This part links the lever of a hand bilge pump to its diaphragm. Heights are from the axis of the pivot pin. The pin is 6 mm and sits in a fork with an 8.2 mm slot, 14 mm deep from the pin; the fork's ends are round, radius 9. The link swings 40° in the fork on each stroke. Above, it carries a stack of a plate, 3 mm of rubber and a second plate. Each plate is 9.5 mm high, and a ring ridge on its face, 0.4 mm high, bites into the rubber. The stack starts at 16.5 and must be held at exactly 22 mm high. The plates' bores are 13.6 mm, their hubs are 27 mm across, and the rubber's hole is 12.4 and must fit tightly. There is 15 mm free above the stack. It pushes with up to 680 N and pulls with 290 N, in salt air below the rubber and with salt water above it. We build 20,000 pumps a year, one in each.

The link has to be eye, seat and spacer at once, so I mould it in one piece in nylon with 30% glass. It needs no machining.

The eye is 8 mm wide with a 6.1 mm bore. Pockets on both sides leave a 3.5 mm web, so there is no thick lump to sink. About 95 mm² remains in the neck, which gives 680/95 = 7 MPa.

A 25 mm collar carries the lower plate at 16.5. From it rises a 13.4 mm post, 22 mm long. Its draft brings it to 13.2 mm at the rubber, where it stretches the hole by 0.8 mm. A 6.3 x 25 thread-forming screw with a washer pulls down onto the post's end, so the post, not the fitter, sets the squeeze on the rubber.

The pilot hole is 5.3 mm and blind, so no water passes through the post. Its first 4 mm is opened out, which starts the thread below the end face.

The part in CadQuery (millimetres):

```python
"""Pivot arm. An eye, a collar and a post, whose length sets the squeeze of the plates; its origin is the pivot pin"""

from math import radians, tan
import cadquery as cq

WALL, RIB, DRAFT, CORE_DRAFT = 3.5, 3.2, 1, 0.6
PIVOT_D = 6
RUBBER = 3
PLATE_H = 9.5
EYE_R, EYE_W, EYE_ROOT, COLLAR_D, COLLAR_T, COLLAR_TOP = 7.5, 8, 9, 25, 2.5, 16.5
POST_D, PILOT_D, PILOT_START = 13.4, 5.3, 4
CENTRE_SCREW, WASHER = (6.3, 25), (25, 6.4, 1.5)  # thread-forming screw; outside, hole and thickness of its washer


def slope(angle):
    return tan(radians(angle))


POST_TOP = COLLAR_TOP + 2 * PLATE_H + RUBBER


def post_core():
    """The blind pilot hole of the centre screw"""
    floor, mouth = POST_TOP + WASHER[2] - CENTRE_SCREW[1] - 1, CENTRE_SCREW[0] / 2 + 0.1
    return (
        cq.Workplane("XZ")
        .polyline([(0, floor), (PILOT_D / 2 - 0.2, floor), (PILOT_D / 2, POST_TOP - PILOT_START - 0.5),
                   (mouth, POST_TOP - PILOT_START), (mouth + 0.05, POST_TOP), (0, POST_TOP)])
        .close()
        .revolve(360, (0, 0, 0), (0, 1, 0))
    )


under = COLLAR_TOP - COLLAR_T

# Half of the eye, drafted from its middle plane outwards
draft = EYE_W / 2 * slope(CORE_DRAFT)
outline = (
    cq.Workplane("XZ")
    .moveTo(EYE_R, 0)
    .lineTo(EYE_ROOT, under + 1)
    .lineTo(-EYE_ROOT, under + 1)
    .lineTo(-EYE_R, 0)
    .threePointArc((0, -EYE_R), (EYE_R, 0))
    .wire()
    .val()
)
end = outline.offset2D(-draft, "intersection")[0].moved(cq.Location(cq.Vector(0, -EYE_W / 2, 0)))
pivot_r = PIVOT_D / 2 + 0.05
pivot = cq.Solid.makeCone(pivot_r, pivot_r + draft, EYE_W / 2, cq.Vector(0, 0, 0), cq.Vector(0, -1, 0))

# Pocket in the side of the eye, which leaves a web of WALL
pocket_h = under - 2.2 - PIVOT_D / 2 - RIB
pocket = (
    cq.Workplane("ZX", origin=(0, -EYE_W / 2, under - 2.2 - pocket_h / 2))
    .placeSketch(cq.Sketch().rect(pocket_h, 2 * (EYE_R - RIB)).vertices().fillet(1.5))
    .extrude((EYE_W - WALL) / 2, taper=DRAFT)
)

eye = (
    cq.Workplane(obj=cq.Solid.makeLoft([outline, end]))
    .cut(cq.Workplane(obj=pivot))
    .cut(pocket)
    .mirror("XZ", union=True)
)

# Collar and post
top = POST_D / 2 - (POST_TOP - COLLAR_TOP) * slope(CORE_DRAFT)
post = (
    cq.Workplane("XZ")
    .polyline([(0, under - 2), (EYE_W / 2 + 0.5, under - 2), (EYE_R + 0.5, under - 0.3), (COLLAR_D / 2, under),
               (COLLAR_D / 2, COLLAR_TOP), (POST_D / 2, COLLAR_TOP), (top, POST_TOP), (0, POST_TOP)])
    .close()
    .revolve(360, (0, 0, 0), (0, 1, 0))
)

result = eye.union(post).cut(post_core())
```
